We need the rear end frame of a servo motor, 20,000 a year, closed to IP65. Measure z rearwards from its joint with the housing, and angles from x with y up. At z = 0 it enters a 75 mm bore by 5 mm, within an 80 mm square outline. Its corners must clear the motor's four M6 mounting screws and their 12 mm washers, on a 90 mm circle from 45°. Four M4 × 120 tie bolts, on an 82.5 mm circle from 58.5°, must end at z = −113. A brake 64.8 mm across, with a 67 mm plate at its front end, seats at z = 26 on three M3 screws, on a 58 mm circle from 105°. A 32 × 9 mm bearing sits at z = 26.5 to 35.5 and slides against washers that need 1.8 mm behind it. An encoder cover with a 52 mm bore meets z = 36, on M3 screws 49 mm square; the encoder itself stands at z = 41 on three M3 screws, on a 42 mm circle from 30°. The bearing brings 87 N across and 90 N of preload, the brake 4.6 Nm.

Seats at several depths, bosses and pads call for a die casting, in A380 with 0.75° of draft outside. The lathe then cuts the fits. Bearing bore and front spigot are turned in one chucking, so the shaft runs true to the stator.

The bearing's bore ends on a lip at z = 37.3, which leaves the washers their 1.8 mm. The bolt heads seat at z = 7 in notches open to the rear, so that a 120 mm bolt ends where it should.

Three pads seat the brake, and lugs bored to 65 mm centre it with 0.2 mm of play. Its screw holes lie deep inside, close to the wall. A 12.6 mm flute over each, 20 mm long, lets a 12 mm drill chuck in and still leaves 1 mm of metal under the O-ring groove.

All M3 holes are blind, so none of them opens a leak. Cores from both faces lighten the lobes.

The model, in build123d:

```python
"""Rear shield."""

from math import cos, radians, sin, sqrt, tan
from build123d import *

FRAME = 80
SIDE_R = 250  # both sides are barrelled
LOBE = 51  # width of each side between the relieved corners
CORNER_ROUND = 78  # leaves 6 round each mounting screw's axis, for an M6 head and its washer
FLANGE_T = 8
HOUSING_L = 106
SHIELD_L = 36
HOUSING_Z = FLANGE_T
SHIELD_Z = HOUSING_Z + HOUSING_L
STOCK = 0.5  # left on a casting's faces for the lathe
LEAD_IN = 0.5
M3 = 3
M4_CLEAR = 4.5
TIE_CIRCLE = 82.5
TIE_ANGLE = 58.5
SPIGOT_L, SPIGOT_PLAY = 5, 0.04
STATOR_SEAT = 75
COVER_SEAT = 52
GROOVE_W = 2
GROOVE_DEPTH = 1.2
GROOVE_AT = 1.4
REAR_BEARING, REAR_BEARING_Z = (15, 32, 9), 140.5  # 6002; it floats 0.5 behind the brake's body, which keeps it in its shield during assembly
BOSS_ANGLE = 30
WAVE_SPRINGS = 2
WAVE_T = 0.35
WAVE_H = 1.45
REAR_LIP_BORE = 25
WAVE_GAP = WAVE_H + (WAVE_SPRINGS - 1) * WAVE_T
TIE_SEAT, TIE_ROOM, SHIELD_DRAFT = 7, 8, 0.75
SHIELD_BORE, SHIELD_WALL, LOBE_CORE_DEPTH = 69, 4.5, 16
FLUTE_D, FLUTE_DEPTH = 12.6, 20  # a flute in the bore over each of the brake's holes lets a 12 mm chuck in, and leaves 1 under the O-ring
BRAKE_D = 65
BRAKE_SEAT_Z = 140
REGISTER_L = 2.5
BRAKE_CIRCLE = 58
BRAKE_SCREW_ANGLE = 105
POST_CIRCLE = 42
COVER_SCREW_PITCH = 49


def polar(radius, angle):
    return radius * cos(radians(angle)), radius * sin(radians(angle))


def around(circle, count, first):
    """Centres of holes spaced evenly on a circle of that diameter."""
    return [polar(circle / 2, first + 360 * k / count) for k in range(count)]


def corners(across, along):
    return [(a * across / 2, b * along / 2) for a, b in ((1, 1), (-1, 1), (-1, -1), (1, -1))]


def lean(height, draft):
    return height * tan(radians(draft))


TIE_HOLES = around(TIE_CIRCLE, 4, TIE_ANGLE)
POST_HOLES = around(POST_CIRCLE, 3, BOSS_ANGLE)
BRAKE_HOLES = around(BRAKE_CIRCLE, 3, BRAKE_SCREW_ANGLE)
COVER_HOLES = corners(COVER_SCREW_PITCH, COVER_SCREW_PITCH)
M3_DEPTH, RUN_OUT = 8.2, 0.8  # of blind holes that take 6.5 mm of screw; what the tap leaves of them


def half_section(points, rounded=(), radius=0.8):
    """A closed outline of (radius, z) to revolve; the points in rounded get the radius."""
    with BuildSketch() as section:
        with BuildLine():
            Polyline(points, close=True)
        make_face()
        if rounded:
            fillet([v for v in section.vertices() if any((Vector(v) - Vector(p)).length < 1e-6 for p in rounded)], radius)
    return Plane.XZ * section.sketch


def side_x(y):
    """Half the frame's width at that height."""
    return FRAME / 2 - SIDE_R + sqrt(SIDE_R**2 - y**2)


def body_outline(inset=0.0):
    """The frame with its corners relieved for the mounting screws."""
    half, lobe, corner = FRAME / 2 - inset, LOBE / 2 - inset, CORNER_ROUND / 2 - inset
    root, edge = sqrt(corner**2 - lobe**2), side_x(lobe) - inset
    with BuildSketch() as outline:
        with BuildLine():
            for s in (1, -1):
                ThreePointArc((s * edge, -s * lobe), (s * half, 0), (s * edge, s * lobe))
                Polyline((lobe, s * root), (lobe, s * half), (-lobe, s * half), (-lobe, s * root))
                for t in (1, -1):
                    Line((s * edge, t * lobe), (s * root, t * lobe))
                    ThreePointArc((s * root, t * lobe), (s * corner / sqrt(2), t * corner / sqrt(2)), (s * lobe, t * root))
        make_face()
        fillet(outline.vertices(), 1.5)
    return outline.sketch


def spigot(seat, root, way):
    """Points of a spigot with its O-ring groove, from the joint face at root to its tip."""
    r, floor = (seat - SPIGOT_PLAY) / 2, seat / 2 - GROOVE_DEPTH
    steps = [(r, 0), (r, GROOVE_AT), (floor, GROOVE_AT), (floor, GROOVE_AT + GROOVE_W), (r, GROOVE_AT + GROOVE_W), (r, SPIGOT_L - LEAD_IN), (r - LEAD_IN, SPIGOT_L)]
    return [(x, root + way * z) for x, z in steps]


def blind_hole(diameter, depth, core, thread=None):
    """A tapped hole from z = 0 downward, with the point of its tap drill."""
    thread = thread or depth - RUN_OUT
    return half_section([(0, 0), (diameter / 2, 0), (diameter / 2, -thread), (core / 2, -thread), (core / 2, -depth), (0, -depth - core / 2 / tan(radians(70)))])


def m3_hole():
    with BuildPart() as hole:
        revolve(blind_hole(M3, M3_DEPTH, 2.5), Axis.Z)
    return hole.part


def cone(diameter, height, draft):
    """A drafted boss or core pin from z = 0, of that diameter at its tip."""
    with BuildPart() as pin:
        Cone(diameter / 2 + lean(height, draft), diameter / 2, height, align=(Align.CENTER, Align.CENTER, Align.MIN))
    return pin.part


BRAKE_SEAT = BRAKE_SEAT_Z - SHIELD_Z
SHIELD_END = SHIELD_L + SPIGOT_L
TUBE_START, TUBE_END = BRAKE_SEAT - STOCK, SHIELD_END - 0.6
REAR_LIP = REAR_BEARING_Z + REAR_BEARING[2] + WAVE_GAP - SHIELD_Z


def lobe_cores(face, way):
    """Each lobe's other corner is cored out from both faces."""
    with BuildPart() as cores:
        with BuildSketch(Plane.XY.offset(face)):
            with PolarLocations(0, 4):
                with Locations(Location((-19.5, 35.4 + 0.3 * way), 15)):
                    SlotOverall(8, 4.4)
        extrude(amount=way * LOBE_CORE_DEPTH, taper=2.4)
    return cores.part


def rear_shield_casting():
    mouth, back, end, floor = -SPIGOT_L - STOCK, SHIELD_L + STOCK, SHIELD_END + STOCK, SHIELD_L - SHIELD_WALL
    bore, seat, spigot_r, cover_r = SHIELD_BORE / 2, REAR_BEARING[1] / 2, STATOR_SEAT / 2, COVER_SEAT / 2
    lug = BRAKE_SEAT - REGISTER_L
    roots = [(bore - 1, floor), (seat + 3.9, floor), (seat + 3.8, SHIELD_L), (cover_r - 3.6, SHIELD_L)]
    section = [(spigot_r + 0.3, mouth), (bore, mouth), *roots[:2], (seat + 3.5, TUBE_START), (seat - 0.2, TUBE_START),
               (seat - 0.8, REAR_LIP - STOCK), (REAR_LIP_BORE / 2 + 0.3, REAR_LIP - STOCK), (REAR_LIP_BORE / 2, TUBE_END), (seat + 3.4, TUBE_END),
               *roots[2:], (cover_r - 3.2, end), (cover_r + 0.3, end), (cover_r + STOCK, back), (bore + 2, back), (bore + 2, -STOCK), (spigot_r + STOCK, -STOCK)]
    tie_x, tie_y = TIE_HOLES[0]
    with BuildPart() as casting:
        loft([Pos(0, 0, -STOCK) * body_outline(), Pos(0, 0, back) * body_outline(lean(back + STOCK, SHIELD_DRAFT))], ruled=True)
        Cylinder(bore + 1, 4 * SHIELD_L, mode=Mode.SUBTRACT)
        revolve(half_section(section, roots), Axis.Z)
        # One corner of each lobe is notched for a tie bolt's head
        with BuildSketch(Plane.XY.offset(TIE_SEAT)):
            with PolarLocations(0, 4):
                with Locations((tie_x + TIE_ROOM / 2, tie_y + TIE_ROOM / 2)):
                    RectangleRounded(2 * TIE_ROOM, 2 * TIE_ROOM, TIE_ROOM / 2)
        extrude(amount=SHIELD_L, taper=-SHIELD_DRAFT, mode=Mode.SUBTRACT)
        add([lobe_cores(-STOCK, 1), lobe_cores(back, -1)], mode=Mode.SUBTRACT)
        # Three pads seat the brake, and the lugs on them centre it
        with BuildSketch(Plane.XY.offset(floor + 1)):
            with PolarLocations(BRAKE_CIRCLE / 2 + 1.5, 3, BRAKE_SCREW_ANGLE):
                RectangleRounded(11, 8, 3)
        extrude(amount=BRAKE_SEAT - STOCK - floor - 1, taper=4)
        with BuildSketch(Plane.XY.offset(BRAKE_SEAT)):
            with PolarLocations(BRAKE_D / 2 + 1.8, 3, BRAKE_SCREW_ANGLE):
                Rectangle(5, 4.6)
        extrude(amount=-REGISTER_L, taper=5)
        # Bosses for the cover's and the encoder's screws
        with Locations([Location((x, y, floor + 1), (180, 0, 0)) for x, y in COVER_HOLES]):
            add(cone(5.2, floor + 1 - lug, 3))
        with Locations([(x, y, SHIELD_L - 1) for x, y in POST_HOLES]):
            add(cone(6, end - SHIELD_L + 1, 4))
    return casting.part


REAR_SPIGOT = spigot(STATOR_SEAT, 0, -1)
COVER_SPIGOT = spigot(COVER_SEAT, SHIELD_L, 1)
REGISTER = [(BRAKE_D / 2 + LEAD_IN, BRAKE_SEAT - REGISTER_L), (BRAKE_D / 2, BRAKE_SEAT - REGISTER_L + LEAD_IN), (BRAKE_D / 2, BRAKE_SEAT)]
REAR_BORE = [(REAR_BEARING[1] / 2 + LEAD_IN, BRAKE_SEAT), (REAR_BEARING[1] / 2, BRAKE_SEAT + LEAD_IN), (REAR_BEARING[1] / 2, REAR_LIP), (REAR_LIP_BORE / 2 - LEAD_IN, REAR_LIP)]

turned = [*REAR_BORE[::-1], *REGISTER[::-1], (REGISTER[0][0], -SPIGOT_L), *REAR_SPIGOT[::-1], (FRAME, 0), (FRAME, SHIELD_L), *COVER_SPIGOT, (REAR_BORE[-1][0], SHIELD_END)]
with BuildPart() as shield:
    add(rear_shield_casting())
    revolve(half_section(turned), Axis.Z, mode=Mode.INTERSECT)
    with Locations([(x, y, TIE_SEAT) for x, y in TIE_HOLES]):
        Hole(M4_CLEAR / 2, TIE_SEAT)
    with BuildSketch(Plane.XY.offset(-SPIGOT_L)):
        with Locations(BRAKE_HOLES):
            Circle(FLUTE_D / 2)
    extrude(amount=FLUTE_DEPTH, mode=Mode.SUBTRACT)
    with Locations([Location((x, y, BRAKE_SEAT), (180, 0, 0)) for x, y in BRAKE_HOLES], [(x, y, SHIELD_L) for x, y in COVER_HOLES], [(x, y, SHIELD_END) for x, y in POST_HOLES]):
        add(m3_hole(), mode=Mode.SUBTRACT)

result = shield.part
```
